- Ties two legs of a roller conveyor's stand together, across the conveyor.
- The legs are upright square steel tubes, 40 x 40 with 2 mm walls. Their facing sides are 531 apart.
- One end of the stand has rails centred 150 and 300 above the floor; the other has one at 150.
- Worst load: someone leans on the bed with 300 N sideways. That puts about 31 N m into each end of the single rail.
- Floors are washed, so water must not lie in it.
- Needed: 450 a year.

The rail works in bending at both ends, so its joints matter more than its middle. A flat bar or an angle could carry 31 N m too, but is soft when twisted. A square tube of the legs' own size meets them flush and can be welded all round, and the shop then stocks one section for the whole stand.

It is 40 x 40 x 2 in S235, sawn square to 531. With a section modulus of about 3,500 mm3, 31 N m gives 31,000 / 3,500 = 9 MPa. The wall is there for welding to legs of the same thickness, not for strength.

There are no holes. The legs close both ends and the weld seals them, so wash water stays out. Powder coat follows once the stand is welded.

The part in OpenSCAD (millimetres):

```openscad
// Cross rail, drawn on end: z runs along it, from the middle of its length. In the stand it lies level.

$fn = 96;

CONV_HALF = 310;
CONV_FLANGE = 45;
LEG = 40;
LEG_WALL = 2;
LEG_Y = CONV_HALF - CONV_FLANGE / 2 - 2;

module rounded_square(size, r) {
    offset(r = r)
        square(size - 2 * r, center = true);
}

module square_tube(length) {
    linear_extrude(height = length, center = true)
        difference() {
            rounded_square(LEG, 2 * LEG_WALL);
            rounded_square(LEG - 2 * LEG_WALL, LEG_WALL);
        }
}

module cross_rail() {
    square_tube(2 * LEG_Y - LEG);
}

cross_rail();
```
